Long cables run lengthwise through the hull of a battery-driven carrier, between the electrics at the rear and the hydraulic pack in front. They need fixed points to be tied to, or vibration will chafe them.

There are four such points in each machine, 800 a year. Two are on the hull floor, which is 2.5 mm steel sheet, and two on top of a steel box beam 60 mm wide. All lie 100 mm to one side or the other of the centreline. At the busiest point two 7 mm cables and one 5 mm cable pass side by side, spread over 40 mm, with their middles 8 mm above the surface. The load is only the cables' weight and a tug by hand. The hull is painted as a whole, and gets damp and dusty.

A staple of round rod does this with one piece and no edge that could cut insulation. I bend it from 6 mm S235 rod, which welds readily to both floor and beam.

The legs are 50 mm apart between centres, so 44 mm is free inside for the 40 mm spread of cables. The crossbar's middle is 22 mm up, which leaves 19 mm beneath it: room for the cables and for threading a tie. Both corners have the same 10 mm radius on the rod's middle line, so one bending tool makes them.

The two ends are cut square and stand flat on the surface. The same loop fits floor and beam, so the shop makes one kind.

The part in FreeCAD (millimetres):

```python
"""Cable loop. A wire staple that stands on z = 0."""

import math

import FreeCAD as App
import Part
from FreeCAD import Vector

LOOP_W = 50
LOOP_H = 22
LOOP_WIRE = 6
LOOP_BEND = 10

half, knee = LOOP_W / 2, LOOP_H - LOOP_BEND
bend_x = half - LOOP_BEND
mid = LOOP_BEND * math.sqrt(0.5)

p1 = Vector(-half, 0, 0)
p2 = Vector(-half, 0, knee)
p3 = Vector(-bend_x, 0, LOOP_H)
p4 = Vector(bend_x, 0, LOOP_H)
p5 = Vector(half, 0, knee)
p6 = Vector(half, 0, 0)

path = Part.Wire([
    Part.LineSegment(p1, p2).toShape(),
    Part.Arc(p2, Vector(-bend_x - mid, 0, knee + mid), p3).toShape(),
    Part.LineSegment(p3, p4).toShape(),
    Part.Arc(p4, Vector(bend_x + mid, 0, knee + mid), p5).toShape(),
    Part.LineSegment(p5, p6).toShape(),
])
profile = Part.Wire([Part.makeCircle(LOOP_WIRE / 2, p1, Vector(0, 0, 1))])

result = path.makePipeShell([profile], True, False)
Part.show(result)
```
